Half of the back of a flat-pack chest. The same piece, turned upside down, must serve as the other half: 10,000 a year. Distances are outward from the chest's vertical centreline and up or down from the back's mid-height.

- It keeps the carcass square.
- Side: rear edge 22 mm wide, centred 381 out.
- Rails: 70 mm high, centred 333 up and down.
- Top board's underside: 368 up.
- A joining strip stands on the centreline, with a 1 mm web and a slot 3.5 mm wide, 7.5 deep.
- An anti-tip strap is bolted to the upper rail with an M4 screw, 240 out. Its wall screw, with a 12 mm washer, sits 64 mm lower and is driven from inside the chest.
- It ships in a box 600 mm wide.

A square carcass needs a sheet fixed along its edges, not a thick one. I use 3 mm MDF, 389 x 734 mm, sawn and sealed. That fits the box, leaves 1 mm free at top and bottom, and stops 2 mm short of the chest's outer face.

Twelve screws hold it: six into the side at 120 mm pitch and three into each rail. Their holes are countersunk, so the heads lie flush. The inner edge has no screws. It stands 0.5 mm off the strip's web and is held in the slot.

The strap screw passes through a 4.5 mm hole. Below it a 20 mm hole lets the wall screw, its 12 mm washer and the screwdriver through. Both holes are repeated at the other end, so the sheet works either way up and the shop makes one part.

CAD program (FreeCAD, mm):

```python
"""Back."""

import FreeCAD as App
import Part
from FreeCAD import Vector

THICK = 22
SHEET = 3
INNER = 740
SIDE_H = 820
LEG_H = 84
GLIDE_H = 3
BASE_Z = GLIDE_H + LEG_H
TOP_Z = GLIDE_H + SIDE_H
RAIL_W = 70
BACK_W, BACK_H, BACK_PLAY = 389, TOP_Z - BASE_Z, 1
BACK_PITCH, BACK_ROWS, BACK_COLUMNS = 120, 6, 3
STRIP_WALL = 1
STRIP_GAP = 0.5
STRAP_HOLE = 4.5
STRAP_X = 240
STRAP_DROP = 64
ACCESS_D = 20  # the wall screws are driven from inside through the backs, with the top drawer out
SMALL_SCREW = (3, 15)
CLEARANCE = 0.2
HANDS = (-1, 1)

BACK_X = [(k + 0.5) * BACK_PITCH for k in range(BACK_COLUMNS)]
BACK_Z = [(k - (BACK_ROWS - 1) / 2) * BACK_PITCH for k in range(BACK_ROWS)]
# points on the sheet's face are (z, x)
BACK_SCREWS = [*[(z, (INNER + THICK) / 2) for z in BACK_Z],
               *[(s * (BACK_H - RAIL_W) / 2, x) for x in BACK_X for s in HANDS]]

height = BACK_H - 2 * BACK_PLAY
back = Part.makeBox(BACK_W, SHEET, height, Vector(STRIP_WALL / 2 + STRIP_GAP, 0, -height / 2))

down = Vector(0, -1, 0)
for z, x in BACK_SCREWS:
    point = Vector(x, SHEET, z)
    back = back.cut(Part.makeCylinder((SMALL_SCREW[0] + CLEARANCE) / 2, SMALL_SCREW[1], point, down))
    # a 90 degree countersink is as deep as its radius
    back = back.cut(Part.makeCone(SMALL_SCREW[0], 0, SMALL_SCREW[0], point, down))

for d, drop in ((STRAP_HOLE, 0), (ACCESS_D, STRAP_DROP)):  # at both ends, so that one piece serves left and right
    for s in HANDS:
        point = Vector(STRAP_X, SHEET, s * ((BACK_H - RAIL_W) / 2 - drop))
        back = back.cut(Part.makeCylinder(d / 2, SHEET, point, down))

result = back
Part.show(result)
```
